Design the middle frame of a 30 kW servo motor. It holds the stator core, joins the two end castings and sheds about 2 kW to air moving lengthwise. Datum: front end face, on the shaft axis, y up.

- Core: 220.38 js7 × 300 mm, front face at 48, put in from the rear. Its end windings are 200 across.
- End castings: faces 459 apart, each with a spigot 223.92 across and 12 long. M8 screws at (±57, ±120) and (±120, ±57); at the rear an 8 mm dowel replaces the one at (57, 120).
- Two side covers lie on faces at x = ±131, with M5 screws at y = ±57 and z = 57, 237 and 417. Their inner walls are also at y = ±131, from x = 70.5 outward.

The core must not slip at 255 N m with the frame at 140 °C, nor may the frame yield at −20 °C. 400 a year.

Air runs lengthwise, so the fins can too, and one extruded section in 6063-T6 gives them all. Each corner has five, 12.5 mm apart, 5 mm thick at the root and 3.4 at the tip.

Aluminium outgrows the core by 0.30 mm at 140 °C. The seat is therefore bored to 220, which makes the core 0.38 mm tight; the housing is heated to take it. If the core were rigid, the wall would carry 0.38/220 × 69 GPa = 119 MPa. The thinnest wall round the core, under the fins, is 12 mm. At −20 °C and the tightest fit the margin to yield is thin and needs a test.

The extruded bore of 215 stays in front of the seat as a 2.5 mm shoulder for the core, and still passes the windings. Two rails on every side take the end screws, 22 mm of thread each, and the covers' screws. All four sides have the same round wall between the rails, so the shrunk housing stays round. The counterbores are 224, since the fit draws them in slightly.

The model, in CadQuery:

```python
"""Housing. Extruded profile; the stator is shrunk in from the rear, up to the shoulder of its bored seat."""

import math
import cadquery as cq

PITCH = {3: 0.5, 4: 0.7, 5: 0.8, 6: 1, 8: 1.25, 16: 2}
TAP_DRILL = {3: 2.5, 4: 3.3, 5: 4.2, 6: 5, 8: 6.8, 16: 14}
TAP_RUNOUT = 3  # pitches of drilled hole under a blind thread
LEAD = 0.8  # lead-in chamfer of seats and spigots
HALF = 130
RAIL_IN, RAIL_OUT = 43, 70
TIE_ACROSS, TIE_OUT = 57, 120
TIE_M, TIE_THREAD = 8, 22
SPIGOT_D = 224
SPIGOT_L = 12
DOWEL_D = 8
DOWEL_L = 20
HOUSING_S, HOUSING_L = 92, 459
CROWN_R, CROWN_BLEND, RAIL_CORNER = 129.5, 4, 1.2
RAW_BORE = 215  # the extruded bore leaves 2.5 a side to bore out, and stays as the stator's shoulder
FIN_PITCH, FIN_COUNT, FIN_ROOT, FIN_TIP, FIN_FOOT, FIN_REACH, FIN_BLEND = 12.5, 5, 5, 3.4, 122, 122, 1.5
SHROUD_S = 102
SHROUD_L = 454
SHROUD_HALF = 134
SHROUD_T = 3
SHROUD_M = 5
SHROUD_THREAD = 10
SHROUD_SCREW_PITCH = 180
CORE_S = 140
STATOR_OD = 220
SIDE_RAIL = SHROUD_HALF - SHROUD_T
SIGNS = [(1, 1), (-1, 1), (-1, -1), (1, -1)]
SIDE_TIES = [(i * TIE_OUT, j * TIE_ACROSS) for i, j in SIGNS]
TIES = [(i * TIE_ACROSS, j * TIE_OUT) for i, j in SIGNS] + SIDE_TIES
DOWEL_AT = TIES[0]
SHROUD_HOLES = [(y, SHROUD_L / 2 + k * SHROUD_SCREW_PITCH) for y in (-TIE_ACROSS, TIE_ACROSS) for k in (-1, 0, 1)]


def turned(*corners):
    """The solid revolved about Z, from (diameter, z) corners."""
    return cq.Workplane("XZ").polyline([(d / 2, z) for d, z in corners]).close().revolve(360, (0, 0), (0, 1))


def drilled_depth(size, thread):
    return thread + TAP_RUNOUT * PITCH[size]


def tapped(body, size, thread, mouths, way):
    """Blind threads at the points of a workplane; way is the side of it on which the metal lies."""
    body = body.cut(mouths.circle(size / 2).extrude(way * thread))
    return body.cut(mouths.circle(TAP_DRILL[size] / 2).extrude(way * drilled_depth(size, thread)))


def across_out(vertex):
    """The distances of a corner of the square section across and out on its own side."""
    x, y, _ = vertex.toTuple()
    return sorted((abs(x), abs(y)))


def at_crown(vertex):
    across, out = across_out(vertex)
    return math.isclose(across, RAIL_IN, abs_tol=0.01) and out < HALF - 5


def at_fin_foot(vertex):
    across, out = across_out(vertex)
    return across > RAIL_OUT - 0.1 and out < FIN_REACH - 2


def at_fin_tip(vertex):
    across, out = across_out(vertex)
    return across > RAIL_OUT + 1 and out > FIN_REACH - 2


def housing_section():
    rail_at = (RAIL_IN + RAIL_OUT) / 2
    rails = cq.Sketch().rect(RAIL_OUT - RAIL_IN, 2 * HALF).vertices().fillet(RAIL_CORNER).reset()
    side_rails = cq.Sketch().rect(2 * SIDE_RAIL, RAIL_OUT - RAIL_IN).vertices().fillet(RAIL_CORNER).reset()

    # the crown under the shrouds is that of the top, so that the housing stays round on the shrunk core
    section = (
        cq.Sketch()
        .rect(2 * TIE_ACROSS, 2 * HALF)
        .rect(2 * HALF, 2 * TIE_ACROSS)
        .circle(CROWN_R, mode="i")
        .push([(-rail_at, 0), (rail_at, 0)])
        .face(rails)
        .reset()
        .push([(0, -rail_at), (0, rail_at)])
        .face(side_rails)
        .reset()
        .rect(2 * FIN_FOOT, FIN_PITCH * FIN_COUNT, angle=45)
        .rect(2 * FIN_FOOT, FIN_PITCH * FIN_COUNT, angle=-45)
    )
    for k in range(FIN_COUNT):  # tapered fins along the diagonals
        side = FIN_PITCH * (k - (FIN_COUNT - 1) / 2)
        tip = FIN_REACH * math.sqrt(2) - abs(side)
        fin = [
            (FIN_FOOT - 1, side - FIN_ROOT / 2),
            (tip, side - FIN_TIP / 2),
            (tip, side + FIN_TIP / 2),
            (FIN_FOOT - 1, side + FIN_ROOT / 2),
        ]
        for turn in (45, 135, 225, 315):
            section = section.polygon(fin + fin[:1], angle=turn)

    return (
        section.clean()
        .vertices().filter(at_crown).fillet(CROWN_BLEND).reset()
        .vertices().filter(at_fin_foot).fillet(FIN_BLEND).reset()
        .vertices().filter(at_fin_tip).fillet(RAIL_CORNER).reset()
        .circle(RAW_BORE / 2, mode="s")
    )


housing = cq.Workplane("XY").placeSketch(housing_section()).extrude(HOUSING_L)

floor = HOUSING_L - SPIGOT_L - 1
housing = housing.cut(
    turned(
        (0, CORE_S - HOUSING_S),
        (STATOR_OD, CORE_S - HOUSING_S),
        (STATOR_OD, floor - LEAD),
        (STATOR_OD + 2 * LEAD, floor),
        (0, floor),
    )
)
for face, way in ((0, 1), (HOUSING_L, -1)):
    deep = face + way * (SPIGOT_L + 1)
    housing = housing.cut(
        turned((0, face), (SPIGOT_D + 2 * LEAD, face), (SPIGOT_D, face + way * LEAD), (SPIGOT_D, deep), (0, deep))
    )

front = cq.Workplane("XY").pushPoints(TIES)
housing = tapped(housing, TIE_M, TIE_THREAD, front, 1)
rear = cq.Workplane("XY", origin=(0, 0, HOUSING_L)).pushPoints(TIES[1:])
housing = tapped(housing, TIE_M, TIE_THREAD, rear, -1)
housing = housing.cut(
    cq.Workplane("XY", origin=(0, 0, HOUSING_L)).pushPoints([DOWEL_AT]).circle(DOWEL_D / 2).extrude(-DOWEL_L / 2)
)
for side in (-1, 1):
    mouths = cq.Workplane("YZ", origin=(side * SIDE_RAIL, 0, 0)).pushPoints(
        [(y, z + SHROUD_S - HOUSING_S) for y, z in SHROUD_HOLES]
    )
    housing = tapped(housing, SHROUD_M, SHROUD_THREAD, mouths, -side)

result = housing
```
